A spring blade that unlocks a plug-in supply needs a comfortable end for the thumb, easy to find by eye and by touch. Datum: the point where the blade enters the pad, on the blade's middle plane.

The blade's end is hardened steel, 0.8 thick, 13 wide and 14.5 long, with two 3 mm holes 7.25 from the datum and 3.25 either side of the centre line. The thumb pushes square to the blade with up to 15 N. On the far side from the thumb, a mains plug up to 23 mm thick must pass; its centre line runs parallel to the blade, 13.4 from the middle plane. On the thumb's side 6.4 mm is free before the next unit. The pad sits beside mains parts, so it must not feed a flame. 60,000 a year.

The plug leaves 13.4 - 11.5 = 1.9 mm behind the blade's middle plane. A pad that reaches 1.9 to each side gives a 23 mm plug 1.9 - 1.9 = 0 mm of clearance, and any scatter in the blade's bends or the moulding makes it rub or catch. So the back lies only 1.4 behind the plane, which leaves the plug 1.9 - 1.4 = 0.5 mm. That puts 1 mm of plastic behind the steel and 1.5 mm on the thumb's side, and the pad is 1.4 + 1.9 = 3.3 thick.

I mould it straight over the blade in PC-ABS V0, of a grade that holds this rating at 1 mm, coloured maroon to mark the release. The plastic joins through the two holes, so it can't slide off and needs no glue or clip. In plan it is 17 x 19, which covers the blade's end by 2.5 mm and its sides by 3.

The mould parts at the blade's plane, where the pad is widest; both halves have 1.5 degrees of draft, and the outer edges are rounded by 1 mm. On the thumb's face stand 8 x 9 small cones, 0.35 high at 1.7 pitch, for grip. The back stays smooth so that the plug slides past.

CAD program (CadQuery, mm):

```python
"""Thumb pad. Moulded over the tang, which enters at its origin; the studded face is +z."""

import cadquery as cq

DRAFT = 1.5
LATCH_T = 0.8
TANG_W, TANG_L, TANG_HOLE = 13, 14.5, 3
PAD_L = 17
PAD_H = 19
PAD_FRONT, PAD_BACK = 1.9, 1.4  # from the blade's middle plane; the back clears the mains plug by 0.5
STUD_PITCH, STUDS = 1.7, (8, 9)


def tang():
    """The latch's end inside the pad; the plastic keys through its two holes."""
    return (
        cq.Workplane("XY")
        .workplane(offset=-LATCH_T / 2)
        .polyline([(0.1, TANG_W / 2), (-TANG_L, TANG_W / 2), (-TANG_L, -TANG_W / 2), (0.1, -TANG_W / 2)])
        .close()
        .pushPoints([(-TANG_L / 2, -TANG_W / 4), (-TANG_L / 2, TANG_W / 4)])
        .circle(TANG_HOLE / 2)
        .extrude(LATCH_T)
    )


outline = cq.Sketch().rect(PAD_L, PAD_H).vertices().fillet(2).reset()
parting = cq.Workplane("XY", origin=(-PAD_L / 2, 0, 0)).placeSketch(outline)
pad = (
    parting.extrude(PAD_FRONT, taper=DRAFT)
    .union(parting.extrude(-PAD_BACK, taper=DRAFT))
    .faces("|Z")
    .edges()
    .fillet(1)
)

stud = cq.Solid.makeCone(0.55, 0.3, 0.35)
studs = (
    cq.Workplane("XY", origin=(-PAD_L / 2, 0, PAD_FRONT))
    .rarray(STUD_PITCH, STUD_PITCH, *STUDS)
    .eachpoint(lambda loc: stud.moved(loc), useLocalCoordinates=True)
)

result = pad.union(studs).cut(tang())
```
